Each of a toy's two tracks runs round a free-turning plastic idler, and this pin is its axle and keeps it on. Measure in mm outward from the shoulder on the ABS hull. The idler's hub fills 0.25 to 18.0 and has a 3.2 bore, which widens to 3.9 at the outer mouth; round that mouth lies a recess 6.2 across and 0.35 deep. The hull has a blind hole 11.75 deep, whose last 8 mm are 2.95 wide and the rest slightly wider than 3. The idler needs about 0.5 of end play in all. A child may push the wheel upward with 50 N, 9.85 out from the shoulder. The pin goes in from outside, once, and 200,000 are used a year.

A screw would need a shoulder to leave the idler free, so a plain headed pin is simpler, and cold heading makes it from wire with hardly any waste. The shank is 3 mm thick, for a running fit in the hub and a press in the last 8 mm of the hull.

The hull grips the pin only there, so the lever of the push is 13.6 mm: 50 × 13.6 / 2.65 = 257 MPa. I ask for drawn low-carbon wire with a yield of at least 350 MPa.

The shank is 30 mm long. Pressed down to the floor of the hole, it leaves the head 18.25 mm from the shoulder, so the hole's depth sets the end play and not the fitter's hand. The head is 5.4 mm across and 1.1 mm high. It covers the mouth of the bore and fits the recess. The tip has a 0.35 mm bevel to find the hole, and is knurled to hold in the plastic.

The part in build123d (millimetres):

```python
"""Idler pin. Z runs outward from the underside of the head, which sits 18.25 out from the hull's shoulder.
The knurl on the last 8 mm of the tip is not drawn."""

from build123d import *

SHAFT_D = 3
IDLER_PIN_LENGTH = 30
POINT = 0.35
IDLER_PIN_PROFILE = [(0, -IDLER_PIN_LENGTH), (SHAFT_D / 2 - POINT, -IDLER_PIN_LENGTH), (SHAFT_D / 2, POINT - IDLER_PIN_LENGTH), (SHAFT_D / 2, -0.1),
                     (SHAFT_D / 2 + 0.1, 0), (2.7, 0), (2.7, 0.8), (2.4, 1.1), (0, 1.1)]
points = IDLER_PIN_PROFILE

with BuildPart() as solid:
    with BuildSketch(Plane.XZ):
        Polygon(*points, align=None)
    revolve(axis=Axis.Z)

result = solid.part
```
